This plate closes the back of a robot's iron base and carries its electrical connections; 300 are needed a year. Take the plate's centre as datum, seen from inside the base, with x to the right and y up. The base has a 168 × 188 mm opening, and M5 threads at (±92, ±102), (±92, 0) and (0, ±102). Two size 24B sockets go on the outside, each with a 140 × 43 mm flange 4 mm thick, a body of 111 × 34 mm that reaches inside, and M4 screws on 130 × 35 mm; their hoods are 58 mm high over the levers. Inside, a battery board stands on M3 standoffs at (±66, 27) and (±66, 81). Its cell, at (0, 70), is changed from outside through a 116 × 54 mm hatch with M4 screws on 104 × 42 mm. The plate needs an M5 earth point. A rubber gasket, 0.8 mm thick when squeezed, lies between plate and base, and another under the hatch. The plate sees overspray and the push of hand-plugged connectors.

Everything here is a flat pattern of holes, so I cut it from 5 mm aluminium 5052 sheet by laser, then tap and paint it. The thickness comes from the threads: 5 mm gives the hatch's M4 × 10 screws seven turns. The sockets' M4 × 8 screws spend 4 mm in the flange and have 4 mm in the plate, nearly six turns. That is one diameter, enough for connectors plugged by hand, so no loose nuts are needed behind the plate.

The sockets sit at y = −4 and −72. At 68 mm apart, two 58 mm hoods keep 10 mm between them. The lower socket's body still clears the edge of the base's opening by 5 mm. Each cut-out is 113 × 36 mm, 1 mm larger than the body all round.

The hatch window is 92 × 36 mm at y = 70, in front of the cell, with room for a finger at each end of it. The earth thread is at (−66, −39), in the strip between the two socket flanges. Its lug lies on the inner face and must touch bare metal, so a 12 mm round about the thread is masked there before painting, and all threads are plugged. Eight clearance holes of 5.5 mm take the base's screws, and the outline is 198 × 218 mm with 7 mm corners.

CAD program (FreeCAD, mm):

```python
"""Connector plate, from its inner face at z = 0 to its outer face at z = 5. Here y runs down from the plate's centre, against the brief's; x is the same."""

import FreeCAD as App
import Part
from FreeCAD import Vector

CLEARANCE = {3: 3.4, 4: 4.5, 5: 5.5, 6: 6.6, 8: 9, 10: 11, 14: 15.5}
BOX_MIDDLE = 134
BOX_PLATE = (198, 218, 5)
BOX_PLATE_SCREWS = (184, 204)
SOCKETS_Z = (62, 130)
SOCKET_SCREWS = (130, 35)
SOCKET_HOLE = (113, 36)
BOARD_HOLES = (132, 54)
BOARD_Z = 188
BOARD_CELL = (0, 16)
HATCH_WINDOW, HATCH_SCREWS = (92, 36), (104, 42)  # the cell is changed through it, with a finger at each end
PANEL_EARTH = (-66, 95)


def corners(width, height, centre=(0, 0)):
    return [(centre[0] + a * width / 2, centre[1] + b * height / 2) for a, b in ((1, 1), (-1, 1), (-1, -1), (1, -1))]


def oblong(width, height, radius, start, end, centre=(0, 0)):
    """A block from z = start to z = end with its upright edges rounded."""
    box = Part.makeBox(width, height, end - start, Vector(centre[0] - width / 2, centre[1] - height / 2, start))
    upright = [e for e in box.Edges if e.BoundBox.ZLength > (end - start) / 2]
    return box.makeFillet(radius, upright)


def drills(spots, d):
    """Cutters for holes right through the plate."""
    return [Part.makeCylinder(d / 2, BOX_PLATE[2] + 2, Vector(x, y, -1)) for x, y in spots]


HATCH_CENTRE = (0, BOX_MIDDLE - (BOARD_Z + BOARD_CELL[1]))

BOX_BOLTS = corners(*BOX_PLATE_SCREWS) + [(a * BOX_PLATE_SCREWS[0] / 2, 0) for a in (-1, 1)] + [(0, a * BOX_PLATE_SCREWS[1] / 2) for a in (-1, 1)]
SOCKET_BOLTS = [at for z in SOCKETS_Z for at in corners(*SOCKET_SCREWS, (0, BOX_MIDDLE - z))]
STANDOFF_BOLTS = corners(*BOARD_HOLES, (0, BOX_MIDDLE - BOARD_Z))
HATCH_BOLTS = corners(*HATCH_SCREWS, HATCH_CENTRE)
PANEL_EARTH_BOLT = (PANEL_EARTH[0], BOX_MIDDLE - PANEL_EARTH[1])

# tapped holes are cut at the thread's nominal diameter
PANEL_HOLES = drills(SOCKET_BOLTS, 4) + drills([PANEL_EARTH_BOLT], 5) + drills(HATCH_BOLTS, 4) + drills(STANDOFF_BOLTS, CLEARANCE[3])

windows = [oblong(*SOCKET_HOLE, 3, -1, BOX_PLATE[2] + 1, (0, BOX_MIDDLE - z)) for z in SOCKETS_Z]  # cut-outs for size 24B bulkhead housings
windows.append(oblong(*HATCH_WINDOW, 4, -1, BOX_PLATE[2] + 1, HATCH_CENTRE))

plate = oblong(*BOX_PLATE[:2], 7, 0, BOX_PLATE[2])
result = plate.cut(windows + drills(BOX_BOLTS, CLEARANCE[5]) + PANEL_HOLES)
Part.show(result)
```
